This part closes the rear of a steel chuck in a hand rivet gun and backs the spring inside. The datum is the chuck's rear face. The chuck is tapped M11 × 1, 5 mm deep, with a 60° countersink 11.8 mm across at the mouth. The spring is 9 mm outside and 7 mm inside, pushes with at most 27 N, and must end 4.5 mm below the datum.

Mandrel stubs of up to 2.8 mm drop out through here, after a 3.5 mm passage ahead of the spring. Users take the part out to clean the jaws, with a flat blade 8 mm wide and 0.8 mm thick. The back of the tool is open to rain. Plan for 50,000 a year.

The load is only the spring's 27 N, so soft C10C steel is enough, and it can be headed, pierced and slotted, and its thread rolled, without cutting. Zinc plating covers the rain.

The shank is 4.5 mm long, which puts its end where the spring needs it. The rolled thread stops 1 mm below the head, and the plain part left there has to sit in the chuck's countersink for the head to come down flat on the rear face. At the thread's 11 mm it wouldn't: the countersink is that wide only down to 0.7 mm, so the head would stand 0.3 mm off. The plain part therefore stays at the rolling blank's 10.3 mm, which clears the countersink's 10.6 mm at 1 mm down. The head is 13 mm across and 2 mm high, and acts as the stop that sets the spring's length.

The bore is 4.5 mm, wider than the 3.5 mm passage before it, so a falling stub has room, while the end face still covers the spring's wire. The slot is 1.2 mm wide and 1.2 mm deep for the 0.8 mm blade, which bridges the bore and bears on both sides.

The part in OpenSCAD (millimetres):

```openscad
// Retaining screw.

$fn = 96;

SCREW_D = 11;
SCREW_L = 4.5;
SCREW_NECK_D = 10.3;  // the rolling blank, left plain to clear the chuck's countersink
SCREW_NECK_L = 1;
SCREW_HEAD_D = 13;
SCREW_HEAD_H = 2;
SCREW_BORE = 4.5;
SLOT_W = 1.2;
SLOT_H = 1.2;

// Backs the jaw spring and lets spent mandrels out
module screw() {
    r = SCREW_D / 2;
    neck = SCREW_NECK_D / 2;
    head = SCREW_HEAD_D / 2;
    bore = SCREW_BORE / 2;
    top = SCREW_HEAD_H;

    difference() {
        rotate_extrude()
            polygon([
                [bore, -SCREW_L],
                [r - 0.6, -SCREW_L],
                [r, 0.6 - SCREW_L],
                [r, -SCREW_NECK_L],
                [neck, -SCREW_NECK_L],
                [neck, 0],
                [head, 0],
                [head, top - 0.5],
                [head - 0.5, top],
                [bore, top]
            ]);
        translate([0, 0, SCREW_HEAD_H])
            cube([SCREW_HEAD_D + 1, SLOT_W, 2 * SLOT_H], center = true);
    }
}

screw();
```
